A pair of side arms holds two cross shafts in front of a press feeder, where the strip comes up from its loop. The order is 600 a year, left and right together, and one shape for both would help stores.

The datum is an M8 screw in the end of a steel plate. There the arm lies in a notch 5 mm deep and 25.25 mm high, which runs 15 mm to each side of the screw. The notch's walls keep the arm from turning.

From the screw, the inner shaft is 98 mm out and 53 mm up, and the outer one 179 mm out and 20 mm up. Both end in M12 threads, with a 16 mm shoulder on the inside and a nut outside. Their rollers are 24 mm across.

The loop, or somebody leaning on it, loads the outer shaft with 400 N downward; near one end, up to 343 N of that falls on one arm. The place is oily.

Every feature lies in one plane, so this is a flat laser-cut plate with no bends. Turned over or not, it is the same part for both sides. At 5 mm it is flush with the notch.

The tail is 25 mm high and fits the notch with 0.25 mm of play. The greatest bending is where it leaves the notch: 343 N × 164 mm = 56 N m on 521 mm³, or 108 MPa. Mild steel is enough.

From there the outline rises to the inner shaft and runs on to the outer one, with radii of 20 and 17 mm round them. That leaves at least 10 mm of steel beside each 12.5 mm hole. The inside corner of the neck has an 8 mm radius, and the underside a gentle one of 60 mm, so no sharp corner carries the bending.

Tumbling takes off the laser's burr, and blackening slows rust.

CAD program (CadQuery, mm):

```python
"""Bracket."""

import math
import cadquery as cq

PLATE_T = 30
BRACKET_T = 5
ARM_W = 25
ARM_HOLE_D = 9
INNER_ROLLER, INNER_R, OUTER_ROLLER, OUTER_R = (98, 53), 20, (179, 20), 17
NECK_X, NECK_R, KNEE_X, KNEE_R, SHAFT_HOLE_D = 73, 8, 107, 60, 12.5


def tangent(a, ra, b, rb):
    """The ends of the line that touches two circles, on the left of the way from a to b."""
    dx, dy = b[0] - a[0], b[1] - a[1]
    angle = math.atan2(dy, dx) + math.acos((ra - rb) / math.hypot(dx, dy))
    nx, ny = math.cos(angle), math.sin(angle)
    return (a[0] + nx * ra, a[1] + ny * ra), (b[0] + nx * rb, b[1] + ny * rb)


half, start = ARM_W / 2, -PLATE_T / 2
neck = tangent((NECK_X, half), 0, INNER_ROLLER, INNER_R)
back = tangent(INNER_ROLLER, INNER_R, OUTER_ROLLER, OUTER_R)
belly = tangent(OUTER_ROLLER, OUTER_R, (KNEE_X, -half), 0)

bracket = (
    cq.Workplane("XY")
    .moveTo(start, -half)
    .lineTo(start, half)
    .lineTo(*neck[0])
    .lineTo(*neck[1])
    .tangentArcPoint(back[0], relative=False)
    .lineTo(*back[1])
    .tangentArcPoint(belly[0], relative=False)
    .lineTo(*belly[1])
    .close()
    .extrude(BRACKET_T)
)
bracket = (
    bracket.edges("|Z")
    .edges(cq.selectors.NearestToPointSelector((NECK_X, half, BRACKET_T / 2)))
    .fillet(NECK_R)
)
bracket = (
    bracket.edges("|Z")
    .edges(cq.selectors.NearestToPointSelector((KNEE_X, -half, BRACKET_T / 2)))
    .fillet(KNEE_R)
)
bracket = (
    bracket.faces(">Z")
    .workplane(origin=(0, 0, 0))
    .pushPoints([(0, 0)])
    .hole(ARM_HOLE_D)
    .faces(">Z")
    .workplane(origin=(0, 0, 0))
    .pushPoints([INNER_ROLLER, OUTER_ROLLER])
    .hole(SHAFT_HOLE_D)
)

result = bracket
```
